We need the part that closes a round floor robot from above and forms its rear wall. Datum: the floor midway between the drive wheels, x left, y rearward, z up, in mm.

- Rear wall: radius 175.5 about (0, 3) from z = 20. It starts at y = 13.5, behind a moving bumper.
- Chassis columns, tops at z = 66.5, with 2.9 screws from below: (±30, -126.5), (±90, -60), (±142, 84), (38, 162), (-70, 148).
- Trim panels, 2.5 thick and held by ten 2.6 stakes through the deck, and a lid lie at z = 78.5; the lid has magnets at (±123, -5) and (0, 152).
- A dust bin lifts out: x -70 to 100, y -9 to 72. It stands in a well of the chassis, whose rim lies at z = 76.3. Its latch catches under the deck in front, and a foam seal lies between its rear and the well.
- A sensor turret needs a 76 opening at (0, -69). It slides 1.5 rearward on two posts at (±44, -69), against a spring, and trips a microswitch.
- Two buttons, 21.5 square, fill x -86 to -43, y -40.5 to -19. Their board is screwed on from below at (-92, -30) and (-37, -30), with its top at z = 68.6.
- The bumper's flange slides under the deck, z = 74 to 76, guided by 6 mm pegs at (±100, -115).
- A rear panel, 164 x 40, spans z = 28 to 68.
- Fan air leaves on the left rear, sound on the right rear.
- Three air ducts, open at the top, are welded underneath.

A hand may press the deck with 100 N. Indoor use, some splashes. 300,000 a year.

One piece has to join deck and rear wall, since the ducts, lid and panel all take their position from it. At 300,000 a year that means injection moulding. ABS welds well to ducts of the same material and gives a good visible surface.

The deck is 2 mm thick and the wall 2.5 mm. Eight 6.2 mm bosses hang from the deck and meet the chassis columns, so a hand's load goes down through them. Between the turret's opening and the bin's, though, the deck is a strip only 20.9 mm wide. If it bridged 76 mm with fixed ends, 100 N in the middle would give 100 x 76 / 8 / (20.9 x 2² / 6) = 68 MPa, and ABS yields near 40. There it has to rest on the rim of the bin's well, 0.2 mm below, on either side of the latch. The rim holds only the strip's rear edge, so half the load stays on its front half, again at 68 MPa. The 2.5 mm trim panel, which covers the front 11.8 mm, has to share it. The panel is then the more stressed of the two, at 50 x 76 / 8 x 1.25 / (10.45 x 2³ / 12 + 11.8 x 2.5³ / 12) = 27 MPa. The raised rim is hollow and open below, which avoids a thick section and lets the core draw. Three bosses, at (±142, 84) and (38, 162), reach 2.4 mm out under the hollow, which rises up to 5.5 mm above their tops, and would trap the core there. So the hollow is filled above these three, up to its roof at z = 82 and 0.1 mm wider all round than the bosses. The bosses cannot run on up whole, as they would stand 3.5 mm out of the deck inside the rim. The filling makes the rim's inner slope up to 4 mm thick there, about twice what it is elsewhere, so a faint sink may show beside the lid.

The bin opening is 171.4 x 84.4 mm and leaves 0.7 mm at each end of the bin. Each field of vent holes is cut parallel to x, not radially, so one slide can draw it. A third slide forms the rear window. Low tongues under the deck locate the ducts for welding. Three recesses take magnets for the lid.

CAD program (CadQuery, mm):

```python
"""Upper shell."""

import math
import cadquery as cq

WALL, THIN, DRAFT = 2.0, 1.6, 0.6
LEAN = math.tan(math.radians(DRAFT))
BOSS = 6.2
PILOT = 2.3
SMALL_BOSS = 4.8
SMALL_PILOT = 1.75
SIDES = (1, -1)  # left, right
R = 175.5
REAR = (0, 3)
SHELL_START = 13.5
SKIRT = 20
CEILING = 76.5
DECK = 78.5
RIM = 85
DECK_R = 159
SEAM = -19
GLOSS_X = -43
COLUMNS = [(s * x, y) for x, y in ((30, -126.5), (90, -60), (142, 84)) for s in SIDES] + [(38, 162), (-70, 148)]
COLUMN_TOP = 66.5
MAGNETS = [(123, -5), (-123, -5), (0, 152)]
LID_NOTCH = (150, 10, 3)  # in the deck's edge, for a finger under the lid: x, y, depth
DECK_PEGS = [(-25, -30), (35, -28), (130, -35), (95, -95), (45, -122), (-28, -115)]
GLOSS_PEGS = [(-56, -52), (-56, -118), (-128, -36), (-110, -78)]
STAKE = 2.6
BUTTON = 21.5
KEY_BOARD_Z, KEY_SCREWS = 67, [(-92, -30), (-37, -30)]
VENT_PITCH, VENT_Z = 4.2, 45
EXHAUST, SPEAKER = (18, 9, 2.0, 29), (8, 8, 1.8, 162)  # columns, rows, hole, direction from +x
REAR_PANEL = (82, 28, 68, 8)  # half width, bottom, top, corner
GUIDE_PEGS = [(s * 100, -115) for s in SIDES]
GUIDE_PEG = 6
SWITCH = (4.8, 4, 8.6)
TURRET = (0, -69)
TURRET_HOLE = 76
TURRET_GUIDE_X = 44
TURRET_GUIDE_Z = 71
TURRET_SEAT = -17
TURRET_SWITCH = (-12, -22.5)
RETURN_Z = 73.4
BIN_X = (-70, 100)
BIN_Y = (-9, 72)
BIN_PLAY, WELL_REAR = 1.1, 73.7  # the bin comes down ahead of its seal, and is pushed against it on the last 6 mm
FAN_OUTLET_X = 45
FAN_DUCT_X = (-10, 72)
EMPTYING_X = (-52, -15)
LINTEL_Z = 70
FAN_DUCT = [(FAN_DUCT_X[0], 60), (FAN_DUCT_X[1], 60), (FAN_DUCT_X[1], 80), (48, 90), (30, 142), (FAN_DUCT_X[0], 142)]
EMPTYING_DUCT = [(EMPTYING_X[0], 50), (EMPTYING_X[1], 50), (EMPTYING_X[1], 96), (-24, 110), (-24, 134), (-20.5, 146), (-20.5, 200), (EMPTYING_X[0], 200)]
EXHAUST_X = FAN_OUTLET_X + 1.9
EXHAUST_END = 50
EXHAUST_DUCT = [(EXHAUST_X, 130), (58, 130), (84, 124), (108, 120.5), (117, 112), (118, 96), (128, 84), (140, EXHAUST_END), (190, EXHAUST_END), (190, 165), (87, 165), (87, 148.5), (70, 157), (EXHAUST_X, 157)]
BOARD_THICK = 1.6


def polar(r, angle, at=(0, 0)):
    return (at[0] + r * math.cos(math.radians(angle)), at[1] + r * math.sin(math.radians(angle)))


TURRET_GUIDES = [(s * TURRET_GUIDE_X, TURRET[1]) for s in SIDES]


def block(x0, x1, y0, y1, z0, z1, draft=0):
    """A block that has its size at z0 and narrows by the draft towards z1."""
    origin = ((x0 + x1) / 2, (y0 + y1) / 2, z0)
    return cq.Workplane("XY", origin=origin).rect(x1 - x0, y1 - y0).extrude(z1 - z0, taper=draft)


def discs(points, d, z0, z1, draft=0):
    """Round pegs that have their size at z0 and narrow by the draft towards z1."""
    return cq.Workplane("XY", origin=(0, 0, z0)).pushPoints(points).circle(d / 2).extrude(z1 - z0, taper=draft)


def pilots(points, d, mouth, floor):
    """Drafted holes that have their size halfway down."""
    return discs(points, d + abs(mouth - floor) * LEAN, mouth, floor, DRAFT)


def turned(section):
    """Revolves a section, drawn in r and z, about the upright through the rear's centre."""
    return cq.Workplane("XZ", origin=(*REAR, 0)).polyline(section).close().revolve(360, (0, 0, 0), (0, 1, 0))


def wall_radius(z, inset=0):
    """Radius of the drafted outer wall at a height."""
    return R - inset - (z - SKIRT) * LEAN


SKIN = 2.5  # wall of bumper and rear wall


def switch_socket(x, y, grow=0.05):
    """Room of a microswitch whose front face lies at y."""
    return block(x - SWITCH[0] / 2 - grow, x + SWITCH[0] / 2 + grow, y - grow, y + SWITCH[1] + grow, CEILING - 2, CEILING)


def vent_holes(columns, rows, direction):
    """Places of a field of holes, evenly spaced round the wall, in y and z."""
    angles = [direction + math.degrees((i - (columns - 1) / 2) * VENT_PITCH / R) for i in range(columns)]
    return [(polar(R, angle, REAR)[1], VENT_Z + (j - (rows - 1) / 2) * VENT_PITCH) for angle in angles for j in range(rows)]


def end_of_shell(thickness):
    lean = (RIM - SKIRT) * LEAN / 2
    section = [(SHELL_START - lean, SKIRT), (SHELL_START + thickness - lean, SKIRT), (SHELL_START + thickness + lean, RIM), (SHELL_START + lean, RIM)]
    return cq.Workplane("YZ", origin=(-200, 0, 0)).polyline(section).close().extrude(400)


SHELL_RIM = [(wall_radius(DECK), DECK), (168, RIM), (164.5, RIM), (162.6, DECK)]


def lid_notches(z0, z1, grow=0):
    x, y, _ = LID_NOTCH
    notch = block(x - grow, 200, SEAM - grow, y + grow, z0, z1).edges("|Z").fillet(3 + grow)
    return notch.mirror("YZ", union=True)


def duct_core(duct, inset):
    return cq.Workplane("XY", origin=(0, 0, CEILING - 1.2)).polyline(duct).close().offset2D(-inset, "intersection").extrude(1.2)


shell = turned([(R - SKIN, SKIRT), (R, SKIRT), *SHELL_RIM, (DECK_R - 1, DECK), (DECK_R - 1, CEILING), (164.2, CEILING), (165.8, 82), (168, 82), (wall_radius(77.6, SKIN), 77.6)])
closed = turned([(168.3, SKIRT), (R - 1, SKIRT), (wall_radius(78, 1), 78), (167.8, 83.5), (165, 83.5), (163.4, CEILING), (167.7, CEILING)])
shell = shell.union(closed.intersect(end_of_shell(WALL)))
shell = shell.intersect(end_of_shell(400))
shell = shell.union(discs([REAR], 2 * DECK_R, CEILING, DECK))
half, bottom, top, corner = REAR_PANEL
rear_window = (
    cq.Workplane("XZ", origin=(0, 140, (bottom + top) / 2))
    .rect(2 * half, top - bottom)
    .extrude(-50)
    .edges("|Y")
    .fillet(corner)
)
shell = shell.cut(rear_window)
shell = shell.union(
    lid_notches(CEILING - LID_NOTCH[2] + 0.4, CEILING, THIN).intersect(discs([REAR], 2 * DECK_R, CEILING - 5, CEILING + 1))
)
shell = shell.cut(lid_notches(DECK - LID_NOTCH[2], DECK))

# The turret's opening, its guide posts, and the seats of its spring and switch
shell = shell.cut(discs([TURRET], TURRET_HOLE, CEILING, DECK))
shell = shell.union(discs(TURRET_GUIDES, SMALL_BOSS, CEILING, TURRET_GUIDE_Z, DRAFT))
shell = shell.cut(pilots(TURRET_GUIDES, SMALL_PILOT, TURRET_GUIDE_Z, DECK))
shell = shell.union(block(-2.1, 2.1, TURRET_SEAT - 0.03, TURRET_SEAT + THIN, CEILING, RETURN_Z - 2, DRAFT))
shell = shell.union(
    switch_socket(*TURRET_SWITCH, 1.2)
    .intersect(block(-50, 50, TURRET_SWITCH[1], 0, CEILING - 3, CEILING + 1))
    .cut(switch_socket(*TURRET_SWITCH))
)

# Seats of the lid
shell = shell.union(discs(MAGNETS, 20, CEILING - 0.8, CEILING))
shell = shell.union(discs(MAGNETS, 9, CEILING - 2, CEILING))
shell = shell.cut(discs(MAGNETS, 17, DECK - 0.8, DECK))
shell = shell.cut(discs(MAGNETS, 6.05, DECK - 2.9, DECK))

# Bosses and pegs underneath
shell = shell.union(discs(COLUMNS, BOSS, CEILING, COLUMN_TOP, DRAFT))
shell = shell.cut(pilots(COLUMNS, PILOT, COLUMN_TOP, CEILING))
shell = shell.union(discs(KEY_SCREWS, SMALL_BOSS, CEILING, KEY_BOARD_Z + BOARD_THICK, DRAFT))
shell = shell.cut(pilots(KEY_SCREWS, SMALL_PILOT, KEY_BOARD_Z + BOARD_THICK, CEILING))
shell = shell.union(discs(GUIDE_PEGS, GUIDE_PEG, CEILING, CEILING - 3))
shell = shell.cut(discs(GUIDE_PEGS, GUIDE_PEG - 3.4, CEILING - 3, CEILING))

# Tongues that locate the three ducts for welding, and dams that shut the hollow rim at the exhaust duct's ends
tongue_area = discs([REAR], 2 * DECK_R - 4, CEILING - 2, CEILING + 1).cut(
    block(-100, 100, -200, WELL_REAR + 3, CEILING - 3, CEILING + 2)
)
for duct in (FAN_DUCT, EMPTYING_DUCT, EXHAUST_DUCT):
    tongue = duct_core(duct, THIN + 0.1).cut(duct_core(duct, THIN + 1.3))
    shell = shell.union(tongue.intersect(tongue_area))
hollow = turned([(163.4, CEILING), (R - 1.5, CEILING), (R - 1.5, 78), (167.8, 83.5), (165, 83.5)])
dams = [
    block(140, 180, EXHAUST_END, EXHAUST_END + THIN, RIM, CEILING - 1, DRAFT),
    block(160, 180, -0.8, 0.8, RIM, CEILING - 1, DRAFT).rotate((0, 0, 0), (0, 0, 1), 58.6).translate((*REAR, 0)),
]
for dam in dams:
    shell = shell.union(hollow.intersect(dam))
for at in COLUMNS[4:7]:  # these bosses reach out under the hollow, which is filled above them so that the core can draw
    shell = shell.union(hollow.intersect(discs([at], BOSS + 0.4, RIM, CEILING - 1, DRAFT)))
for x0, x1 in (FAN_DUCT_X, EMPTYING_X):  # lintels that back the bin's seal across their mouths
    shell = shell.union(block(x0 + THIN + 0.1, x1 - THIN - 0.1, WELL_REAR + 0.6, WELL_REAR + 2.2, CEILING, LINTEL_Z, DRAFT))

# Openings
shell = shell.cut(
    block(BIN_X[0] - 0.7, BIN_X[1] + 0.7, BIN_Y[0] - BIN_PLAY, WELL_REAR + 0.6, CEILING, DECK).edges("|Z").fillet(5)
)
shell = shell.cut(block(GLOSS_X - 2 * BUTTON, GLOSS_X, SEAM - BUTTON, SEAM, CEILING, DECK))
shell = shell.cut(discs(DECK_PEGS + GLOSS_PEGS, STAKE + 0.25, CEILING, DECK))
for s, (columns, rows, d, direction) in zip(SIDES, (EXHAUST, SPEAKER)):
    vents = (
        cq.Workplane("YZ", origin=(s * 120, 0, 0))
        .pushPoints(vent_holes(columns, rows, direction))
        .circle(d / 2)
        .extrude(s * 60)
    )
    shell = shell.cut(vents)

result = shell
```
